- One half of a split collar that clamps a turning pipe joint, and one of the joint's two end stops.
- Datum: the face where the two hubs meet, on the pipe's axis; plus is toward the casting.
- Both hubs are 90 mm across with 82 mm necks. The spindle's hub has a coned back, 20 degrees off square, starting at -7.5 on the neck. The casting's has a square back at 6.5.
- A fixed cover ends at -14. Beyond the necks, the spindle's 90 mm shoulder ends at -13 and the casting's shoulder starts at 13.
- The mating half has M8 threads 53.5 mm to each side of the axis, at 3. Its split face is 4 mm beyond the axis; 6 mm keys stand between.
- A fixed 8 mm pin on a 128 mm circle reaches up to -7. It starts at the split and must be stopped after 90 degrees, against 170 N m.
- Water and recoil part the joint with 22 kN.
- Outdoors, wet. 60 a year.

Two screws have to produce more than 22 kN along the axis, so the collar works as a wedge. An M8 at 12 N m pulls with about 7.5 kN, which squeezes the ring with 2 x 3.14 x 7.5 = 47 kN. Over the 20 degree flank, even with a friction of 0.3, that draws the hubs together with 45 kN.

I turn a ring in S355, 142 mm outside and 24 mm long, which leaves 2 mm to the cover and 1 mm to each shoulder. Its bore and inner groove are 1 mm larger than neck and hubs, so that only the flanks touch. This half is then cut 4 mm short of the axis, which leaves an 8 mm gap for the keys and for tightening. It has 9 mm screw holes with flat seats for the heads.

An arc groove, 10 mm wide and 6 deep, gives the pin its way. At the end, 170 N m is 2.7 kN on 8 x 5 mm, or 66 MPa.

CAD program (FreeCAD, mm):

```python
"""Slew clamp cap. The hubs meet at z = 92, which is the brief's datum; +Z is toward the casting."""

import math
import FreeCAD as App
import Part
from FreeCAD import Vector

CLEAR = {3: 3.4, 4: 4.5, 5: 5.5, 6: 6.6, 8: 9, 10: 11, 12: 13.5, 16: 18}  # screw holes
CAP_HEAD = {3: (5.5, 2.5), 4: (7, 3), 5: (8.5, 4), 6: (10, 5), 8: (13, 6), 10: (16, 8), 12: (18, 10)}  # ISO 4762: head, key
EDGE = 0.5  # lead-in chamfer
SLEW_RANGE = (-90, 90)
SWIVEL_D = 142
STOP_PIN, STOP_ANGLE, STOP_H, STOP_GROOVE = (8, 30), 90, 6, 10  # the pin stands on the TIE_PCD circle, and runs in a groove under the clamp
SPIGOT_D, JOINT_Z, COLLAR_START, COLLAR_L = 90, 92, 80, 24
HUB_NECK = 82
HUB_LIP = 6.5
HUB_FLANK_Z = 84.5
HUB_TAPER = 20
HUB_PLAY = 1
HUB_KEY = (6, 25, 18)
CLAMP_GAP, CLAMP_SEAT, CLAMP_SCREW_Y, CLAMP_SCREW_Z = 8, 16, (HUB_NECK + HUB_KEY[1]) / 2, 95
TIE_PCD = 128
UP = Vector(0, 0, 1)
AFT = Vector(-1, 0, 0)


def sin(degrees):
    return math.sin(math.radians(degrees))


def cos(degrees):
    return math.cos(math.radians(degrees))


def tan(degrees):
    return math.tan(math.radians(degrees))


def circle_of(diameter, angles, z=0):
    return [Vector(diameter / 2 * cos(a), diameter / 2 * sin(a), z) for a in angles]


def both(value):
    return (-value, value)


def half_section(*corners):
    """What is revolved about Z, through (diameter, z) corners; a third number chamfers that corner."""
    spots, points = [Vector(c[0] / 2, 0, c[1]) for c in corners], []
    for k, (corner, spot) in enumerate(zip(corners, spots)):
        beside = (spots[k - 1], spots[(k + 1) % len(spots)])
        points += [spot + (p - spot).normalize() * corner[2] for p in beside] if len(corner) == 3 else [spot]
    return Part.Face(Part.makePolygon(points + points[:1]))


CLAMP_SCREWS = [Vector(-CLAMP_SEAT, y, CLAMP_SCREW_Z) for y in both(CLAMP_SCREW_Y)]


def hub_flank(d):
    """A corner on the cone that the clamp wedges against."""
    return d, HUB_FLANK_Z + (d - HUB_NECK) / 2 * tan(HUB_TAPER)


def clamp_blank():
    """The turned ring that half a clamp is cut from."""
    bore, recess, top = HUB_NECK + HUB_PLAY, SPIGOT_D + HUB_PLAY, COLLAR_START + COLLAR_L
    section = half_section((bore, COLLAR_START, EDGE), (SWIVEL_D, COLLAR_START, EDGE), (SWIVEL_D, top, 2), (bore, top, EDGE),
                           (bore, JOINT_Z + HUB_LIP), (recess, JOINT_Z + HUB_LIP), hub_flank(recess), hub_flank(bore))
    return section.revolve(Vector(0, 0, 0), UP, 360)


def stop_arc(end):
    """The angles of the stop pin's way under the clamp, as the joint turns from 0 to this end of its range."""
    turn = end - math.copysign(math.degrees((STOP_GROOVE - STOP_PIN[0]) / TIE_PCD), end)
    return STOP_ANGLE, STOP_ANGLE - turn / 2, STOP_ANGLE - turn


def stop_groove(angles):
    """The round-ended groove, through angles that rise."""
    first, _, last = angles
    outer = circle_of(TIE_PCD + STOP_GROOVE, angles, COLLAR_START)
    inner = circle_of(TIE_PCD - STOP_GROOVE, angles, COLLAR_START)
    start, _, stop = circle_of(TIE_PCD, angles, COLLAR_START)
    start_tip = start + Vector(sin(first), -cos(first), 0) * (STOP_GROOVE / 2)
    stop_tip = stop + Vector(-sin(last), cos(last), 0) * (STOP_GROOVE / 2)
    outline = Part.Wire([
        Part.Arc(outer[0], outer[1], outer[2]).toShape(),
        Part.Arc(outer[2], stop_tip, inner[2]).toShape(),
        Part.Arc(inner[2], inner[1], inner[0]).toShape(),
        Part.Arc(inner[0], start_tip, outer[0]).toShape(),
    ])
    return Part.Face(outline).extrude(UP * STOP_H)


end = SLEW_RANGE[0]

half = clamp_blank()
half = half.cut(Part.makeBox(SWIVEL_D, 2 * SWIVEL_D, 2 * JOINT_Z, Vector(-CLAMP_GAP / 2, -SWIVEL_D, 0)))
half = half.cut(stop_groove(stop_arc(end)))
for seat in CLAMP_SCREWS:
    half = half.cut(Part.makeCylinder(CLEAR[8] / 2, CLAMP_SEAT, seat - AFT * CLAMP_SEAT, AFT))
    half = half.cut(Part.makeCylinder((CAP_HEAD[8][0] + 1) / 2, SWIVEL_D / 2, seat, AFT))

result = half
Part.show(result)
```
